A boat's steering shaft turns back and forth by 35° each way, at up to 300° a second, in two plain bearings that get wet and are never greased. Two are needed a year.

- The shaft is stainless steel, 7.94 mm in diameter.
- Each bearing presses into a 10 mm H7 bore at the end of an aluminium tube 15 mm in outer diameter. The tube's end edge has a 0.4 mm chamfer.
- A 20 mm collar on the shaft runs against the bearing's outer face and carries 3 N of weight.
- When the thruster strikes a stone, one bearing takes up to 280 N sideways.
- Steering play should stay under 0.15 mm at the bearing, and the shaft must never bind.

Acetal runs on stainless steel without grease and hardly swells in water, which nylon does. Two pieces are quickly turned from bar, with seat and bore cut in one chucking so that they are concentric.

The outside is 10.08 mm, a press fit of 0.08 mm, and its last millimetre tapers to start in the bore. Pressing closes the hole by about 0.08 x 10 / 8.1 = 0.1 mm. I therefore bore it to 8.12 mm, and it ends near 8.02 mm, with 0.08 mm of play on the shaft.

The seat is 12 mm long. The tube squeezes only 11 mm of it: the tapered end and the flange keep a slightly wider hole. The shaft therefore bears on about 11 mm, and 280 N gives 280 / (11 x 7.94) = 3.2 MPa, which acetal stands easily. The flange is 2 mm thick and takes the collar's weight. Its diameter is 14 mm, just inside the tube's chamfer, so the metal backs it right to the rim.

CAD program (build123d, mm):

```python
"""Bush."""

from build123d import *

TUBE_BORE = 10
BUSH_L, BUSH_FLANGE_D, BUSH_FLANGE_T, BUSH_PRESS = 12, 14, 2, 0.08
BUSH_BORE = 8.12  # it closes to 8.02 when the bush is pressed in


def turned(*points):
    """Half the section of a round piece, as (radius, z)."""
    with BuildSketch(Plane.XZ) as half:
        Polygon(*points, align=None)
    return half.sketch


BUSH_OUTLINE = [((TUBE_BORE + BUSH_PRESS) / 2 - 0.4, BUSH_L), ((TUBE_BORE + BUSH_PRESS) / 2, BUSH_L - 1), ((TUBE_BORE + BUSH_PRESS) / 2, 0),
                (BUSH_FLANGE_D / 2, 0), (BUSH_FLANGE_D / 2, -BUSH_FLANGE_T)]

with BuildPart() as bush:
    revolve(turned((0, BUSH_L), *BUSH_OUTLINE, (0, -BUSH_FLANGE_T)))
    Hole(BUSH_BORE / 2)

result = bush.part
```
